A lid switch and its 230 V terminals sit in a small plastic box inside a drill press belt cover, and this part closes the box's open side. That face is 81 mm wide and 41 mm high, with 3.5 mm upper corners, and its foot stands on a steel floor. From the switch's middle, which is 22 mm from one end and 33.1 mm above the floor, 2.9 mm tapping screws sit at (-11.1, 5.15), (11.1, -5.15) and (50, -24) mm, with x toward the far end and y up. A steel wall stands 5 mm in front of the face at floor level, and the screw heads need 2.4 mm of that. Belt dust and warmth; no load beyond the screws. 5,000 a year.

Heads and steel wall leave little more than 2.6 mm, so the cover has to be thin and flat, and next to live terminals it has to insulate and resist flame. Flame-retardant polycarbonate sheet, 1.5 mm thick, does that and doesn't crack under screw heads. It leaves more than 1 mm between the heads and the wall.

A flat shape needs no mould: a steel-rule die cuts outline and holes in one stroke. The cover follows the box's face, 81 mm wide with 3.5 mm corners, but is only 40.5 mm high. The missing 0.5 mm is at the foot, so the cover never stands on the floor and holds the box off it.

The three holes are 3.2 mm, which lets the 2.9 mm screws pass and takes up small errors between switch, box and cover.

The part in CadQuery (millimetres):

```python
"""Interlock cover. Shuts the box over the switch and its terminals."""

import cadquery as cq

EDGE = 0.5
CLEAR = {2.9: 3.2, 4: 4.5, 5: 5.5, 6: 6.6, 8: 9, 10: 10.5, 12: 12.5}
SEAM_Z = 775
COVER_T = 0.91
TRAY_DEPTH = 33
TRAY_FLOOR = SEAM_Z - TRAY_DEPTH + COVER_T
MICRO_AT, MICRO_HOLES = (72, 63, 776), ((-11.1, 5.15), (11.1, -5.15))
INTERLOCK_X = (13, 94)
INTERLOCK_H = 41
INTERLOCK_COVER_T = 1.5
INTERLOCK_POST = (50, -24)

INTERLOCK_XS = [x - MICRO_AT[0] for x in INTERLOCK_X]
INTERLOCK_COVER = ([-x for x in INTERLOCK_XS[::-1]], [TRAY_FLOOR + z - MICRO_AT[2] for z in (EDGE, INTERLOCK_H)], 3.5)  # its spans from the switch's middle, and its corners

us, vs, r = INTERLOCK_COVER

cover = (
    cq.Workplane("XY")
    .center(sum(us) / 2, sum(vs) / 2)
    .rect(us[1] - us[0], vs[1] - vs[0])
    .extrude(INTERLOCK_COVER_T)
    .edges("|Z")
    .fillet(r)
)
holes = (
    cq.Workplane("XY")
    .pushPoints([*MICRO_HOLES, INTERLOCK_POST])
    .circle(CLEAR[2.9] / 2)
    .extrude(INTERLOCK_COVER_T)
)

result = cover.cut(holes)
```
